When a table-top balancing robot falls forwards or backwards, a guard on each of its sides must meet the desk before the batteries and leads do, and in a skewed fall one guard takes 370 N along the fore-and-aft direction. The datum is midway between two M3 screws, 30 mm apart fore and aft, that come through a spacer block 72 long and 10 high with three pockets 6 high in its mating face (15, 22 and 15 long, centred at −26.5, 0 and 26.5). The wheels, of 24.85 mm radius, turn 151 below the datum; leads reach 31 mm forward near datum height and 28 mm rearward 67 below it, and batteries 27 mm rearward up to 84 above; the guard may reach 55 mm each way, and 300 are needed a year.

One guard has to work in both directions, so it is a ring that lies fore and aft: 98 long, 52 high and 12 thick, reaching 49 each way. A line from the wheel to the ring passes about 10 mm outside the nearest leads, those at the rear.

ABS takes knocks without shattering and mills cleanly from sheet. The R12 corners and 1.5 rounded edges leave nothing sharp to hit a desk or a hand.

The desk meets the lower corner, at most 7 mm above the screw line, so the force runs almost straight along the 10 mm sill. Pockets that match the block's save about 3 g and leave 55 mm² there. Compression is 370/55 = 7 MPa and bending 370 × 7/154 = 17 MPa. The sum is well below ABS's strength of about 40.

The pockets open towards the block and stop 1.5 short of the outer face. Counterbores 3.5 deep sink the screw heads below the surface.

The model, in FreeCAD:

```python
"""Bumper. The ring that the robot falls on, forward or back. Origin between its screws."""

import FreeCAD as App
import Part
from FreeCAD import Vector

M3_CLEAR = 3.4
BUMPER_L = 98
BUMPER_H = 52
BUMPER_T = 12
BUMPER_R = 12
BUMPER_EDGE = 1.5
BUMPER_SILL, BUMPER_SIDE, BUMPER_TOP, OPENING_R = 10, 8, 6.5, 6
BUMPER_SCREWS, COUNTERBORE_D, COUNTERBORE_DEPTH = 30, 6, 3.5
POCKETS, POCKET_W, POCKET_R, POCKET_FLOOR = [(-26.5, 15), (0, 22), (26.5, 15)], 6, 2.5, 1.5  # middle and length, where block and bumper meet


def row(count, pitch):
    return [(k - (count - 1) / 2) * pitch for k in range(count)]


BUMPER_MIDDLE = (BUMPER_H - BUMPER_SILL) / 2
OPENING_L, OPENING_H = BUMPER_L - 2 * BUMPER_SIDE, BUMPER_H - BUMPER_SILL - BUMPER_TOP
OPENING_MIDDLE = (BUMPER_SILL + OPENING_H) / 2


def rounded_box(x, y, length, width, height, radius):
    """A box on z = 0 with its middle at x, y and its upright edges rounded."""
    box = Part.makeBox(length, width, height, Vector(x - length / 2, y - width / 2, 0))
    return box.makeFillet(radius, [e for e in box.Edges if e.BoundBox.ZLength > height / 2])


def pockets():
    return [rounded_box(x, 0, length, POCKET_W, BUMPER_T - POCKET_FLOOR, POCKET_R) for x, length in POCKETS]


bumper = rounded_box(0, BUMPER_MIDDLE, BUMPER_L, BUMPER_H, BUMPER_T, BUMPER_R)
bumper = bumper.cut(rounded_box(0, OPENING_MIDDLE, OPENING_L, OPENING_H, BUMPER_T, OPENING_R))
bumper = bumper.makeFillet(BUMPER_EDGE, [e for e in bumper.Edges if e.BoundBox.ZLength < 0.01])
for x in row(2, BUMPER_SCREWS):
    bumper = bumper.cut(Part.makeCylinder(M3_CLEAR / 2, BUMPER_T + 2, Vector(x, 0, -1)))
    bumper = bumper.cut(Part.makeCylinder(COUNTERBORE_D / 2, COUNTERBORE_DEPTH + 1, Vector(x, 0, BUMPER_T - COUNTERBORE_DEPTH)))
for pocket in pockets():
    bumper = bumper.cut(pocket)

result = bumper.removeSplitter()
Part.show(result)
```
